A robotic mower weighing up to 12 kg drives on two wheels, and this is the tread of one.

- It sits on a drum of glass-filled polypropylene. The drum's radius is 81 mm at the inner edge (z = -28) and 80.4 mm at the outer edge (z = 20).
- The axle runs 96 mm above the ground.
- Thrust: 30 N on a 45 per cent slope. Peak torque: 6 N m. Radial load: up to 118 N.
- 57 rpm in both directions, on wet grass, soil and paving.
- It must not creep round the drum or come off.
- Sun, frost and hosing.
- Two per mower, 200,000 a year.

Creep is ruled out by moulding the tyre straight onto its wheel, in a TPE grade that bonds to polypropylene. The bond has an easy task: 6 N m at 81 mm is 74 N, spread over some 24,000 mm².

The tread is crowned, 88.5 mm in radius at the middle and 86 at the edges. Lugs bring it to 96 mm, so they bite about 7 mm deep into soft ground. Each lug is a narrow bar across the tread with a wider heel at the middle, where the crowned tyre carries most.

There are 16 lugs in each of two rows, staggered by half a pitch. Their heels point at each other in pairs, so new lugs meet the ground alternately 8.1° and 14.4° apart, or after 14 and 24 mm of travel. That still runs more smoothly than 16 full-width bars, which would land 38 mm apart.

The mould parts between the rows, and each row tapers away from that plane, so both halves draw straight off.

The model, in build123d:

```python
"""Tyre."""

import math
from build123d import *

DRAFT = math.tan(math.radians(1))
TYRE_R, TREAD_R, RIM_R, LUGS = 96, 88.5, 81, 16
WHEEL_IN = -28
WHEEL_FACE = 20


def section_of(profile):
    """A half section (r, z) to revolve about z."""
    return Face(Wire.make_polygon([(r, 0, z) for r, z in profile]))


def barrel(z):
    return RIM_R - DRAFT * 0.7 * (z - WHEEL_IN)


TREAD_MID = (WHEEL_IN + WHEEL_FACE) / 2

top, edge, half = WHEEL_FACE, WHEEL_IN, (WHEEL_FACE - WHEEL_IN) / 2
# a lug stands on the tread: x round the wheel, y across it, z outward; its heel points along the tread
stations = [(0, -2.8, 8), (4, -2.7, 7), (5.5, -2.65, 2.6), (half - 1, -2.2, 2.2)]
root, crest = TREAD_R - 3, lambda y: TYRE_R - 0.2 - y * DRAFT
lug = Solid.make_loft([Wire.make_polygon([(a, y, root), (b, y, root), (b - 0.9, y, crest(y)), (a + 0.9, y, crest(y))]) for y, a, b in stations], ruled=True)
with BuildPart() as tyre:
    revolve(section_of([(RIM_R, edge), (TREAD_R - 2.5, edge), (TREAD_R - 1, edge + 2), (TREAD_R, TREAD_MID), (TREAD_R - 1, top - 2), (TREAD_R - 2.5, top), (barrel(top), top)]), Axis.Z)
    for way, start in ((1, 0), (-1, 180 / LUGS)):
        with PolarLocations(0, LUGS, start):
            add(lug.moved(Plane((0, 0, TREAD_MID), x_dir=(0, way, 0), z_dir=(1, 0, 0)).location))

result = tyre.part
```
